Leads rated for 260 °C run up the side of a heater whose outer face, at 148.7 mm radius, is nearly that hot; something must keep them off it. They lie in a slot 40 mm wide in the surrounding insulation. Heights are from the tank's underside: the heated band starts at 60 mm, and the lowest sensor on the heater is at 202 mm. At 75 mm a cable gland reaches in to 162.3 mm radius, and a bundle of leads 7.2 mm thick must pass between it and the heater. The piece does not move and carries only the leads, which are stuck to it with silicone. Make 100 a year.

The gland leaves 13.6 mm in front of the heater, and the bundle needs 7.2 mm of it. A liner 3 mm thick leaves 10.6 mm, so the leads pass with some slack; 7 mm would pinch them.

Ceramic fibre in paper form stands the heat, insulates well for its thickness and bends to the heater's curve. I estimate about 200 °C at the leads, to be measured on the first tank.

The piece is a plain rectangle cut by laser, 135 mm high and about 37 mm wide. That leaves 1.5 mm to each side of the slot. It starts with the heated band at 60 mm and ends at 195 mm, 7 mm short of the sensor.

CAD program (FreeCAD, mm):

```python
"""Chase liner. Fibre paper in the wrap's slot keeps the leads off the heated band"""

import FreeCAD as App
import Part
from FreeCAD import Vector

BORE, QUARTZ = 279.4, 5  # wall
QUARTZ_R = BORE / 2 + QUARTZ
JACKET_T = 4
ELEMENT_Z = 60
LINER_R, LINER_T, LINER_H, LINER_ANGLE = QUARTZ_R + JACKET_T, 3, 135, 14

profile = Part.Face(Part.makePolygon([
    Vector(LINER_R, 0, ELEMENT_Z),
    Vector(LINER_R, 0, ELEMENT_Z + LINER_H),
    Vector(LINER_R + LINER_T, 0, ELEMENT_Z + LINER_H),
    Vector(LINER_R + LINER_T, 0, ELEMENT_Z),
    Vector(LINER_R, 0, ELEMENT_Z),
]))
profile = profile.rotated(Vector(0, 0, 0), Vector(0, 0, 1), -LINER_ANGLE / 2)
liner = profile.revolve(Vector(0, 0, 0), Vector(0, 0, 1), LINER_ANGLE)

result = liner
Part.show(result)
```
